- Turns freely at a corner of a window cleaning robot, carries a foam bumper and guides a sprung sensing pin. Datum: the pin's axis; heights from the glass.
- Bearing: a hole in the chassis, 9.2 mm at 13 mm height and 9.05 mm at its end at 20 mm. A DIN 6799 clip of size 7 holds the hub above it.
- Bumper: foam ring, 24 mm outside and 12.5 mm inside, from 0 to 5 mm.
- Pin: 12 mm head to 3.2 mm, 8.1 mm foot to 10 mm, then a 3.8 mm rod. It moves 2.5 mm toward the glass and 1 mm back.
- A 2 mm thick ring magnet on the rod, underside at 25.5 mm, is the outward stop.
- Spring: 5.4 mm outside, 9 mm long when fitted, on the foot.
- Side load: 32 N on the bumper.
- 80,000 a year.

Making the hub itself the pin's guide saves a sleeve and keeps pin and bumper on one axis. PA6 runs dry in the chassis's plastic bore.

A 22 mm disc backs the foam, and a 0.6 mm collar centres it. The stem, 8.9 mm at its foot, turns with 0.3 mm of play and ends at 23 mm, where the magnet lands after a 2.5 mm drop. The bore has three steps: 8.5 mm for the foot, with a shoulder at 11 mm that stops the pin after 1 mm; 6.1 mm for the spring, up to 19 mm; and 4.2 mm for the rod.

The side load bends the stem where it enters the chassis: 32 N x 10.5 mm / 54 mm³ = 6.2 MPa, which is low for nylon. The disc is cored from behind to even out the walls. Two slides form the clip's groove.

The model, in CadQuery:

```python
"""Corner hub. Carries the foam bumper, turns in the chassis, and guides the sensing pin."""

import cadquery as cq

DRAFT = 0.6
SEAM_Z = 13
RING_T = 5
HUB_D = 22
COLLAR_D = 12.5
STEM_D, STEM_TOP, BEARING_TOP, FOOT_D, FOOT_L, ROD_D, SPRING_TOP = 9, 23, 20, 8.1, 10, 3.8, 19
PIN_LIFT = 1
COLLAR_Z = 4.4
SPRING_D = 5.4
HUB_CLIP = (7, 14, 0.9)


def rise(d, z0, z1, draft=DRAFT):
    """Extrudes a disc from z0 to z1, up or down; it narrows by the draft on the way."""
    plane = "XY" if z1 > z0 else "YX"
    return cq.Workplane(plane, origin=(0, 0, z0)).circle(d / 2).extrude(abs(z1 - z0), taper=draft)


HUB_GROOVE_Z = BEARING_TOP + 0.15

hub = rise(HUB_D, RING_T, SEAM_Z - 0.6).union(rise(COLLAR_D - 0.1, RING_T, COLLAR_Z, 1))

# Coring, stem, stepped bore and clip groove
hub = (
    hub.cut(rise(HUB_D - 3.4, SEAM_Z - 0.6, RING_T + 1.8))
    .union(rise(FOOT_D + 3.7, RING_T + 1.8, SEAM_Z - 0.15))
    .union(rise(STEM_D - 0.1, SEAM_Z - 0.15, STEM_TOP))
    .faces(">Z")
    .edges()
    .fillet(0.5)
    .cut(rise(FOOT_D + 0.4, COLLAR_Z, FOOT_L + PIN_LIFT))
    .cut(rise(SPRING_D + 0.7, FOOT_L + PIN_LIFT, SPRING_TOP))
    .cut(rise(ROD_D + 0.4, SPRING_TOP, STEM_TOP))
)
groove = (
    cq.Workplane("XY", origin=(0, 0, HUB_GROOVE_Z))
    .circle((STEM_D + 1) / 2)
    .circle(HUB_CLIP[0] / 2)
    .extrude(HUB_CLIP[2] + 0.05)
)

result = hub.cut(groove)
```
